A 0.8 kg quadcopter lands on its belly and hits things with the tips of its arms, so the left front motor pad needs a shoe. The pad is 6 mm thick. From the motor's axis on the belly face, x toward the tip, its corners are (−15, 5.3), (−6, 9.7), (0, 6.3), (6, 8.9), (12, 5.7), (22.3, 2.6), (22.3, −2.6), (16, −5.2), (7, −9.2), (−6, −9.4) and (−11, −7.9), all rounded; the arm runs on beyond x −15. Four M3 motor screws pass at (±5.7, ±5.7), with heads up to 5.7 mm across and 3 mm high, and the motor needs 3 mm of thread. The motor stands on the far face, and its turning bell needs 15 mm round the axis. The shoe should hold itself while the screws go in. Use is outdoors, dry, 0 to 40 °C; 1,500 a year.

TPU takes knocks without cracking and stretches over the pad, so the shoe can snap on. It is injection moulded, with 1° of draft on the outside.

A 1 mm wall follows the pad's outline. Only at the tip, beyond 15 mm from the axis and so clear of the bell, does a 0.9 mm thick lip reach 0.6 mm under the pad. Elsewhere the wall stops 0.2 mm short of the motor's face, so the motor stands on the arm and not on rubber.

A ridge up to 4.5 mm high takes the landing. Three motor screws sit in 5.9 mm pockets on a 1 mm floor, which puts the top of a 3 mm head 0.5 mm below the ridge. An M3×10 then gives 10 − 1 − 6 = 3 mm of thread. The slanted heel leaves the fourth screw bare, where an M3×9 does the same. The screws squeeze TPU directly, and it creeps, so they need thread lock and retightening.

The part in build123d (millimetres):

```python
"""Front guard left."""

import math
from build123d import *

ARM_T = 6  # the arm's thickness
M3_CLEAR = 3.1
M3_LOOSE = 3.2  # in mouldings
PLAY = 0.1
DRAFT, SLIGHT_DRAFT = 1, 0.6
STACK_PITCH = 30.5
FRONT_CLAMP = (30.5, 24.5)
FRONT_POST = (16.5, 25)
MOTOR_CIRCLE = 16  # the "16 x 16" M3 face of a 2207 motor
BEVEL = 1.7
BEVEL_OFFSET = 0.3  # the bevel's apex runs this far outside the edge
BEAM_LINE_L, BEAM_LINE_W = 14, 0.8  # carries the edge of the beam's outer bevel on to the guard
CROTCH_R = 1.7
FRONT_MOTOR, FRONT_TOE_ANGLE = (96.8, 39.2), 16
FRONT_PAD = [(-15, 5.3, 8), (-6, 9.7, 3), (0, 6.3, 6), (6, 8.9, 3), (12, 5.7, 10), (22.3, 2.6, 2.4),
             (22.3, -2.6, 2.4), (16, -5.2, 10), (7, -9.2, 6), (-6, -9.4, 6), (-11, -7.9, 4)]
FRONT_WINDOW = [(31, 20.2), (88.5, 33.9), (24.5, -14.2)]
FORK_L = 8
FORK_MOUTH = [(14.5, 11, 2), (12.3, 12.8, 0.5), (14.6, STACK_PITCH / 2, 1.7), (11.5, 18, 0.6)]
FRONT_STRUT_FOOT = [(23.3, -19.4, 2), (11.5, -19.4, 0.6), *[(x, -y, r) for x, y, r in FORK_MOUTH[::-1]], (19, -11.5, 3)]
FRONT_BEAM_ROOT = [(25, 15.5, 6), (19, 11, 3), *FORK_MOUTH, (11.5, 28.7, 1.5), (27, 28.7, 10)]
GUARD_WALL = 1
GUARD_CUT_ANGLE, GUARD_CUT_AT = 38, 4.7  # the slanted heel, and its distance from the motor's axis
GUARD_SEAT_D = 5.9  # for ISO 7380 and ISO 4762 M3 heads
GUARD_SEAT_Z = 1  # M3x10 through the guard and M3x9 beside it each take 3 mm of the motor's thread
GUARD_TOE_X = 15  # clear of the motor's bell
GUARD_LIP, GUARD_LIP_T = 0.6, 0.9  # snaps over the pad's toe
GUARD_CROWN = [(-16, 13, 7, 4.2), (-4, 12.5, 7, 4.5), (8, 11.2, 6.4, 4.5), (16, 7.9, 5.3, 4.3), (21.5, 5.4, 4, 3.4),
               (25, 3.2, 2.4, 1.7)]  # x, half width, the ridge's half width and height
GUARD_FLANK = 0.6  # of the ridge's height


def outline(corners, plane=Plane.XY):
    """A sketch through the corners, each rounded by its radius."""
    with BuildSketch(plane) as sketch:
        with BuildLine():
            FilletPolyline(*[c[:2] for c in corners], radius=[c[2] for c in corners], close=True)
        make_face()
    return sketch.sketch


def pairs(*points):
    """Each place, and its twin across x = 0."""
    return [p for x, y in points for p in ((x, y), (-x, y))]


def square(pitch, y=0):
    return pairs((pitch / 2, y + pitch / 2), (pitch / 2, y - pitch / 2))


def placed(corners, origin, angle):
    """The corners turned by the angle, then moved to the origin."""
    return [(*tuple(Vector(x, y).rotate(Axis.Z, angle) + Vector(origin))[:2], *rest) for x, y, *rest in corners]


def grown(corners, by):
    """The outline moved outward all round."""
    points = [Vector(c[:2]) for c in corners]
    way = math.copysign(1, sum(a.cross(b).Z for a, b in zip(points, points[1:] + points[:1])))
    moved = []
    for before, point, after, corner in zip(points[-1:] + points, points, points[1:] + points[:1], corners):
        a, b = (point - before).normalized(), (after - point).normalized()
        shift = (a + b).cross(Vector(0, 0, way)) * (by / (1 + a.dot(b)))
        radius = corner[2] and max(corner[2] + math.copysign(1, a.cross(b).Z) * way * by, 0)
        moved.append((point.X + shift.X, point.Y + shift.Y, radius))
    return moved


def level(z):
    return Plane.XY.offset(z)


def drafted(corners, start, end, angle=DRAFT):
    """The outline at the height start, and at end, where the draft has narrowed it: the two sections of a loft."""
    return [outline(corners, level(start)), outline(grown(corners, -abs(end - start) * math.tan(math.radians(angle))), level(end))]


DOWN = (0, 0, -1)
STANDING = (Align.CENTER, Align.CENTER, Align.MIN)
STACK = square(STACK_PITCH)
MOTOR_HOLES = square(MOTOR_CIRCLE / math.sqrt(2))


class Truss:
    """The sizes of a left arm. Its outline runs round the pad, the strut's foot, the window and the beam's root."""

    def __init__(self, motor, angle, pad, foot, window, root, screws, heel, forks=()):
        self.motor, self.angle, self.screws, self.heel = motor, angle, screws, heel
        self.window = [(*corner, CROTCH_R) for corner in window]
        self.corners = placed(pad, motor, angle) + foot + self.window[::-1] + root
        self.motor_holes = placed(MOTOR_HOLES, motor, angle)
        self.forks = [(x + (M3_CLEAR - FORK_L) / 2, y) for x, y in forks]
        self.edges = [(root[-1][:2], self.corners[0][:2]), (self.corners[len(pad) - 1][:2], foot[0][:2])]
        beam, strut = placed([(x - motor[0], y - motor[1], 0) for x, y, _ in (root[-1], foot[0])], (0, 0), -angle)
        self.tip = [beam, *pad, strut]
        self.pad = [(*pad[0][:2], 0), *pad[1:-1], (*pad[-1][:2], 0)]

    def grooves(self):
        """Start, end and width of each V-cut in the belly face: beam and strut outside, the beam's line, beam and strut inside."""
        width, margin, cuts = 2 * (BEVEL + BEVEL_OFFSET), 2 * BEVEL, []
        for start, end in self.edges:
            along = (Vector(end) - Vector(start)).normalized()
            aside = along.rotate(Axis.Z, 90) * BEVEL_OFFSET
            cuts.append((Vector(start) + along * margin + aside, Vector(end) - along * margin + aside, width))
        start, end, _ = cuts[0]
        along = (end - start).normalized()
        edge = end + along.rotate(Axis.Z, -90) * width / 2
        cuts.append((edge, edge + along * BEAM_LINE_L, BEAM_LINE_W))
        beam, crotch, strut = (Vector(corner[:2]) for corner in grown(self.window, -BEVEL_OFFSET))
        return cuts + [(root + (crotch - root).normalized() * margin, crotch, width) for root in (beam, strut)]


FRONT = Truss(FRONT_MOTOR, FRONT_TOE_ANGLE, FRONT_PAD, FRONT_STRUT_FOOT, FRONT_WINDOW, FRONT_BEAM_ROOT, [FRONT_CLAMP, FRONT_POST], -1, STACK[::2])
truss = FRONT
right = False

outside = grown(truss.pad, GUARD_WALL)
with BuildPart() as part:
    for x, half_width, _, height in GUARD_CROWN:
        with BuildSketch(Plane.YZ.offset(x)):
            Ellipse(half_width, GUARD_FLANK * height)
    loft()
    for x, _, half_width, height in GUARD_CROWN:
        with BuildSketch(Plane.YZ.offset(x)):
            Ellipse(half_width, height)
    loft()
    loft(drafted(outside, 0, ARM_T), ruled=True, mode=Mode.INTERSECT)
    loft(drafted(outside, 0, -ARM_T - GUARD_LIP_T), ruled=True)
    loft(drafted(truss.tip, -ARM_T, 0, SLIGHT_DRAFT), ruled=True, mode=Mode.SUBTRACT)
    extrude(outline(grown(truss.tip, -GUARD_LIP), level(-ARM_T)), GUARD_LIP_T, dir=DOWN, mode=Mode.SUBTRACT)
    with Locations((GUARD_TOE_X, 0, -ARM_T + 2 * PLAY)):  # the motor's foot stands here
        Box(200, 100, 5, align=(Align.MAX, Align.CENTER, Align.MAX), mode=Mode.SUBTRACT)
    heel = Plane.XZ.rotated((0, 0, truss.heel * GUARD_CUT_ANGLE))
    lean = 10 * math.tan(math.radians(DRAFT))
    edge = [(-GUARD_CUT_AT + lean, 10, 0), (-GUARD_CUT_AT, 0, 0), (-GUARD_CUT_AT + lean, -10, 0), (-120, -10, 0), (-120, 10, 0)]
    extrude(outline(edge, heel), 100, both=True, mode=Mode.SUBTRACT)
    for x, y in MOTOR_HOLES:
        if x > 0 or y * truss.heel > 0:
            with Locations((x, y, 0)):
                Cylinder(M3_LOOSE / 2, GUARD_SEAT_Z, align=STANDING, mode=Mode.SUBTRACT)
            with Locations((x, y, GUARD_SEAT_Z)):
                Cone(GUARD_SEAT_D / 2, GUARD_SEAT_D / 2 + PLAY, 4, align=STANDING, mode=Mode.SUBTRACT)
    if right:
        mirror(about=Plane.XZ, mode=Mode.REPLACE)

result = part.part
```
